- Holds a small turned stainless gas fitting against a 1.5 mm steel sheet. Eight air nozzles and four nitrogen inlets in each product use the same piece.
- Datum: the fitting's axis and the sheet's face.
- Fitting: a 7 mm cylinder that ends 3 mm off the sheet.
- One M3 screw, 11 mm from the axis.
- Under the inlets the sheet has an 8.8 mm opening with an O-ring in it, which pushes the fitting away with about 30 N (19 mm of cord at some 1.5 N/mm, to be tested).
- Beside the outer nozzles the sheet starts to bend up 9.7 mm from the axis, square to the line from axis to screw.
- Surroundings reach nearly 200 °C.
- That makes 4,800 a year.

A fitting with its own lug would have to be milled from much thicker bar. With a separate tab the fitting stays a turned part, and one flat piece serves all twelve places. It is laser-cut from 3 mm stainless 304, which can be brazed to the fitting and stands the heat.

The tab is as thick as the cylinder stands out of the sheet, so they end flush and the braze has the full 3 mm. The 7.1 mm hole leaves a 0.05 mm gap all round for the filler. It is reamed, because a laser-cut edge is too uneven for that.

At 11 mm wide the tab covers the 8.8 mm opening with 1.1 mm to spare on each side, and stays clear of the sheet's bend.

It runs 4 mm past the screw, and this toe bears on the sheet when the O-ring pushes at the other end. At the screw hole the stress is 30 x 11/(7.6 x 3²/6) = 29 MPa, which is low for this steel.

CAD program (OpenSCAD, mm):

```openscad
// Screw tab.

$fn = 96;

TAB = 3;
TAB_REACH = 11;
JET_D = 7;
CLEARANCE = 3.4;  // M3

eps = 0.01;

module rect(u, v, radius) {
    offset(r = radius)
        offset(delta = -radius)
            translate([u[0], v[0]])
                square([u[1] - u[0], v[1] - v[0]]);
}

module tab() {
    difference() {
        linear_extrude(TAB)
            rect([-6, TAB_REACH + 4], [-5.5, 5.5], 1.5);
        translate([0, 0, -eps])
            cylinder(d = JET_D + 0.1, h = TAB + 2 * eps);
        translate([TAB_REACH, 0, -eps])
            cylinder(d = CLEARANCE, h = TAB + 2 * eps);
    }
}

tab();
```
